We need a spring loop that pulls 48 copper blades inward round a contact stud. Two loops work side by side at each end of the blades, their centres 8 mm apart at the closest.

The blades stand in 24 pairs, 14° apart except for six gaps of 18°. Their backs have round seats of 3 mm radius, whose bottoms lie at 52.2 mm from the axis at rest and 53.2 mm in use. In use, the two loops together must press each blade with 15 to 30 N, even if their force is 10% off.

The loop is closed round the blades by hand. One of them is also lifted off, still closed, over backs at 54.5 mm radius whenever the contact is changed. It runs warm, in indoor air, round a 50 Hz current. Plan for 80,000 a year.

An extension spring hooked into a loop can be fitted by hand and taken off again. It is coiled from 1.2 mm stainless 301 spring wire, then stress relieved. The 6 mm coil matches the seats.

With 225 coils the rate is 0.76 N/mm. Free, it lies coil on coil, 279 mm long. In use its centre line runs at 56.2 mm radius, a length of 353 mm, so with 13 N wound in it pulls 69 N. Two loops turn 7° at most blades and 9° beside the gaps, which gives 17 and 22 N, or 15 to 24 N with 10% error.

Each end is the last coil turned up through a smooth knee into an open eye. The eyes stand square to each other, so they link directly. They are the most stressed place: 1,260 MPa in use, 59% of the wire's 2,150 MPa, and about 64% when lifted over the backs. The first ones should be pull-tested.

The part in build123d (millimetres):

```python
"""Garter spring. Right-hand coils stretched round the fingers; the eyes stand square to each other, linked on the x axis."""

from build123d import *

WIRE, COIL_D, LOOP_R = 1.2, 6, 55
COIL_R = (COIL_D - WIRE) / 2
COILS = 225
HOOK_GAP = 9.6  # degrees of the loop that the linked eyes take: 8 clear between the last coils
COIL_STEP = (360 - HOOK_GAP) / COILS  # degrees of the loop to a coil, as stretched
HOOK_LEAD = 45  # an eye is the last coil, turned up this far past the loop's outside
HOOK_WRAP = (20, 190)  # degrees round the eye: the end of its knee, and its tip
HOOK_PLAY = 0.1  # between the eyes, which really bear on each other


def polar(r, angle):
    return Vector(r, 0).rotate(Axis.Z, angle)


def knee(start, heading, end, leaving):
    """Two arcs that join two ends of wire without a kink."""
    span, cosine = end - start, heading.dot(leaving)
    along = span.dot(heading + leaving)
    leg = span.dot(span) / (along + (along ** 2 + 2 * (1 - cosine) * span.dot(span)) ** 0.5)
    first = Edge.make_tangent_arc(start, heading, (start + end + (heading - leaving) * leg) / 2)
    return [first, Edge.make_tangent_arc(first @ 1, first % 1, end)]


def half_coil(k):
    """Centre line of the wire from one crest to the next: even crests lie on the loop's outside."""
    start, end = (polar(LOOP_R + COIL_R * (-1) ** n, (HOOK_GAP + n * COIL_STEP) / 2) for n in (k, k + 1))
    return Edge.make_tangent_arc(start, (0, 0, -(-1) ** k), end)


def hook_arcs():
    """Centre line of a spring's end: off the last coil, up through a knee, and round an open eye."""
    lead = half_coil(2 * COILS).trim(0, HOOK_LEAD / 180)
    flat = Plane((LOOP_R, (WIRE + HOOK_PLAY) / 2 - COIL_R), x_dir=(0, 0, -1), z_dir=(1, 0, 0))
    eye = Edge.make_circle(COIL_R, flat.rotated((0, HOOK_LEAD, 0)), *HOOK_WRAP)
    return [lead, *knee(lead @ 1, lead % 1, eye @ 0, eye % 0), eye]


hook = hook_arcs()
path = Wire([arc.rotate(Axis.X, 180) for arc in reversed(hook)] + [half_coil(k) for k in range(2 * COILS)] + hook)
with BuildPart() as spring:
    with BuildSketch(Plane(path @ 0, z_dir=path % 0)):
        Circle(WIRE / 2)
    sweep(path=path, clean=False)

result = spring.part
```
